A robot arm's claw needs a carrier, 300 a year for indoor use, that rolls about the x axis and holds the servo and pivot of two fingers. Behind it, the roll servo's tower ends at x = -0.6 mm, and its two-armed horn (7 mm hub, arms reaching 17 mm from the axis, at x = 2.6 to 4.1) is the only support, bent by 0.011 N m and stalling at 0.137 N m. The claw servo stands head down with its shaft at x = 14.7, y = 3.9; its 12.2 mm wide case spans y = -12.8 to 9.8, its ears' lower faces are at z = -6.7, its case ends at z = -11, a 5.6 mm bump at y = -2.1 reaches -14 and its 11.8 mm tower reaches -15; the finger on its shaft has its top at z = -15.6, and the second finger pivots on an M2 screw and 4 mm sleeve at x = 14.7, y = -8.2.

Two servos meet here at right angles, so the bracket is an upright plate with a shelf. It is PLA, printed shelf down, so the claw servo's pocket opens upward.

The plate is 5 mm thick. The horn's arms key into its front, and a bore drilled 6.9 mm grips the hub. A collar on the back stands 0.2 mm from the roll servo's tower, which shuts the plate in if that grip creeps. A shallow groove crosses the front.

The shelf is 8.7 mm thick and holds the claw servo without ear screws. The case keys 4.3 mm deep into a pocket with 0.1 mm a side, and the floor's bore, drilled 11.7 mm, grips the 11.8 mm tower. The shelf ends at z = -15.4, so the finger on the shaft runs 0.2 mm below it and stops the servo from lifting out.

A 3 mm hole from below takes a heat-set insert for the second finger's screw.

The part in FreeCAD (millimetres):

```python
"""Wrist bracket."""

import math

import FreeCAD as App
import Part
from FreeCAD import Vector

SERVO_WIDTH = 12.2
SERVO_NEAR, SERVO_FAR = 5.9, -16.7  # ends of the case
SERVO_MID = (SERVO_NEAR + SERVO_FAR) / 2
SERVO_TOP = 23
EAR_TOP = 18.7
TOWER_D, TOWER_TOP = 11.8, 27
BUMP_D, BUMP_X, BUMP_TOP = 5.6, -6, 26
HUB_D = 7
HORN_UNDER = 30.2
HORN_LENGTH, HORN_TIP_D = 15, 4
END_GAP = 0.2  # at a thrust face: one that backs a press fit, and the shelf over the follower finger
SEAT = 0.15  # a side, round a servo
KEY_FIT = 0.1  # a side, round a horn's arm and the claw servo's cap; pockets print 0.1 to 0.2 narrower, so these push home
TIGHT = 0.1  # a bore that grips a horn's hub or a servo's tower is drilled so much under it
LEAD_IN = 0.3
POCKET_SPARE = 0.6  # a horn's pocket runs on past its tip
THRUST_COLLAR_D = 11  # on a link's face toward its servo's tower
LINK_FACE = TOWER_TOP + 0.6  # a driven link's face toward its servo
INSERT_D = 3
PLATE_THICK, PLATE_LENGTH, PLATE_TOP = 5, 42, 8.8
GROOVE_WIDTH, GROOVE_DEPTH = 3.6, 1.5
SHELF_REACH, SHELF_LENGTH, SHELF_MID_Y, SHELF_TOP = 23, 34, -1.5, -6.7
CLAW_X = 14.7
CLAW_SERVO_Z = SHELF_TOP + EAR_TOP
FINGER_Z = CLAW_SERVO_Z - LINK_FACE
SHELF_UNDER = FINGER_Z + END_GAP
CAP_FLOOR = CLAW_SERVO_Z - SERVO_TOP - SEAT
MODULE = 0.6
TEETH = 20
GEAR_CENTRES = MODULE * TEETH + 0.1  # with the print's clearance; the contact ratio is 1.3 under load
DRIVEN_Y = SHELF_MID_Y - SERVO_MID
FOLLOWER_Y = DRIVEN_Y - GEAR_CENTRES
X_AXIS = Vector(1, 0, 0)


def polar(radius, angle):
    return radius * math.cos(math.radians(angle)), radius * math.sin(math.radians(angle))


def span(x0, x1, y0, y1, z0, z1):
    """A box from face to face."""
    return Part.makeBox(x1 - x0, y1 - y0, z1 - z0, Vector(x0, y0, z0))


def screw_hole(place, d, depth):
    """A hole with a lead-in, up from a place."""
    hole = Part.makeCylinder(d / 2, depth, place)
    return hole.fuse(Part.makeCone(d / 2 + LEAD_IN, d / 2, LEAD_IN, place))


def horn_outline(x, grow):
    """The outline of a horn with two arms along y, as a wire at x."""
    hub, tip = HUB_D / 2 + grow, HORN_TIP_D / 2 + grow
    tangent = math.degrees(math.acos((hub - tip) / HORN_LENGTH))
    length, tip = HORN_LENGTH + POCKET_SPARE, tip - POCKET_SPARE * (hub - tip) / HORN_LENGTH
    a, b = polar(hub, tangent), polar(tip, tangent)
    end = length + b[0]

    def arc(*points):
        return Part.Arc(*[Vector(x, y, z) for y, z in points]).toShape()

    def line(*points):
        return Part.LineSegment(*[Vector(x, y, z) for y, z in points]).toShape()

    return Part.Wire([
        arc((end, -b[1]), (length + tip, 0), (end, b[1])),
        line((end, b[1]), (a[0], a[1])),
        arc((a[0], a[1]), (0, hub), (-a[0], a[1])),
        line((-a[0], a[1]), (-end, b[1])),
        arc((-end, b[1]), (-length - tip, 0), (-end, -b[1])),
        line((-end, -b[1]), (-a[0], -a[1])),
        arc((-a[0], -a[1]), (0, -hub), (a[0], -a[1])),
        line((a[0], -a[1]), (end, -b[1])),
    ])


def horn_seat(thick):
    """The room for a horn in a link: its arm keys the link and bears on the pocket's floor, and a drilled bore grips its hub all round."""
    floor = HORN_UNDER - LINK_FACE
    pocket = Part.Face(horn_outline(floor, KEY_FIT)).extrude(Vector(thick - LEAD_IN - floor, 0, 0))
    lead_in = Part.makeLoft([horn_outline(thick - LEAD_IN, KEY_FIT), horn_outline(thick, KEY_FIT + LEAD_IN)], True, True)
    bore = Part.makeCylinder((HUB_D - TIGHT) / 2, HORN_UNDER - TOWER_TOP, Vector(TOWER_TOP - LINK_FACE, 0, 0), X_AXIS)
    return [pocket, lead_in, bore]


def thrust_collar():
    """It faces the servo's tower, so that the link is shut in between the tower and the horn's arm"""
    height = LINK_FACE - TOWER_TOP - END_GAP
    return Part.makeCone(THRUST_COLLAR_D / 2 - height, THRUST_COLLAR_D / 2, height, Vector(-height, 0, 0), X_AXIS)


bracket = span(0, PLATE_THICK, -PLATE_LENGTH / 2, PLATE_LENGTH / 2, SHELF_UNDER, PLATE_TOP)
bracket = bracket.cut(span(PLATE_THICK - GROOVE_DEPTH, PLATE_THICK, -PLATE_LENGTH / 2, PLATE_LENGTH / 2, -GROOVE_WIDTH / 2, GROOVE_WIDTH / 2))
bracket = bracket.fuse(thrust_collar())
bracket = bracket.cut(horn_seat(PLATE_THICK))
shelf = span(PLATE_THICK, SHELF_REACH, SHELF_MID_Y - SHELF_LENGTH / 2, SHELF_MID_Y + SHELF_LENGTH / 2, SHELF_UNDER, SHELF_TOP)
bracket = bracket.fuse(shelf).removeSplitter()

# The SG90's ears take no screws: its gear cap keys into the shelf, a drilled bore grips its tower all round,
# and the driven finger under the shelf keeps it captive
cap_x = SERVO_WIDTH / 2 + KEY_FIT
cap_y = (SERVO_NEAR - SERVO_FAR) / 2 + KEY_FIT
bracket = bracket.cut(span(CLAW_X - cap_x, CLAW_X + cap_x, SHELF_MID_Y - cap_y, SHELF_MID_Y + cap_y, CAP_FLOOR, SHELF_TOP))
rim = [
    e for e in bracket.Edges
    if abs(e.BoundBox.ZMin - SHELF_TOP) < 0.01 and abs(e.BoundBox.ZMax - SHELF_TOP) < 0.01
    and abs(e.CenterOfMass.x - CLAW_X) < cap_x + 0.1
    and abs(e.CenterOfMass.y - SHELF_MID_Y) < cap_y + 0.1
]
bracket = bracket.makeChamfer(LEAD_IN, rim)
bracket = bracket.cut(Part.makeCylinder((TOWER_D - TIGHT) / 2, CAP_FLOOR - SHELF_UNDER, Vector(CLAW_X, DRIVEN_Y, SHELF_UNDER)))
bump_depth = BUMP_TOP - SERVO_TOP
bracket = bracket.cut(Part.makeCylinder(BUMP_D / 2 + SEAT, bump_depth, Vector(CLAW_X, DRIVEN_Y + BUMP_X, CAP_FLOOR - bump_depth)))
bracket = bracket.cut(screw_hole(Vector(CLAW_X, FOLLOWER_Y, SHELF_UNDER), INSERT_D, CAP_FLOOR - SHELF_UNDER))

result = bracket
Part.show(result)
```
